Stopper wanted for the filler of a robot mop's water tank. Use the filler's axis as datum, with z 0 on the floor of the recess around it.

The hole is 10 mm in diameter through 1.4 mm of ABS. The recess is 1.5 mm deep and 16.4 mm wide, with round ends; it reaches 8.2 mm from the axis on one side and 18.2 mm on the other. When the tank is fitted, the robot's belly lies at z 1.6. Inside, the tank's floor is 7 mm below the recess.

Owners open it with wet fingers before every run, hundreds of times. It must not leak as the robot bumps about. Wicks draw some 60 ml out of the tank during a run, and no other opening lets air in. We'll need 100,000 yearly.

Silicone stays soft, stands water and stretches over its own undercut, so a simple two-part press mould can make the plug and strip it.

The neck is 10.4 mm in a 10 mm hole, so it seals by squeeze. Just below the plate it swells to an 11 mm bead that snaps through and holds. From there it tapers to 9.2 mm to find the hole. The inside is hollow, 6.6 mm wide, which lets the bead fold inwards on the way through.

A 16 mm head, 1.4 mm thick, lies flat in the recess and stays 0.2 mm below the robot's belly. A tab 6 mm wide runs into the long end of the recess and stops 5.2 mm short of it, leaving room for a fingernail.

A 1 mm hole through the head lets air in as water leaves; without it the tank would hold its water back. The price is a few drops if the full tank is jolted hard or turned over.

CAD program (FreeCAD, mm):

```python
"""Tank plug, on the filler's axis. Heights count from the ground under the robot, so the recess's floor lies at z 11.4."""

import FreeCAD as App
import Part
from FreeCAD import Vector

BELLY = 13  # underside of the chassis
TANK_TOP = 11.4
FILL_D = 10


def turned(profile):
    """A profile of radii and heights, revolved about an upright axis."""
    points = [Vector(x, 0, z) for x, z in profile]
    face = Part.Face(Part.makePolygon(points + points[:1]))
    return face.revolve(Vector(0, 0, 0), Vector(0, 0, 1), 360)


r, top = FILL_D / 2, BELLY - 0.2
plug = turned([
    (0, top),
    (r + 3, top),
    (r + 3, TANK_TOP),
    (r + 0.2, TANK_TOP),
    (r + 0.2, TANK_TOP - 1.4),
    (r + 0.5, TANK_TOP - 1.9),
    (r - 0.4, TANK_TOP - 3.2),
    (r - 1.6, TANK_TOP - 3.2),
    (r - 1.7, TANK_TOP),
    (0, TANK_TOP),
])

# pull tab
tab = Part.makeBox(8, 6, top - TANK_TOP, Vector(r, -3, TANK_TOP))
corners = [e for e in tab.Edges if e.CenterOfMass.x > r + 7.9 and abs(e.CenterOfMass.y) > 2.9]
tab = tab.makeFillet(2, corners)
plug = plug.fuse(tab).removeSplitter()

# lets air in as the wicks draw water
vent = Part.makeCylinder(0.5, top - TANK_TOP + 2, Vector(0, 0, TANK_TOP - 1))
plug = plug.cut(vent)

result = plug
Part.show(result)
```
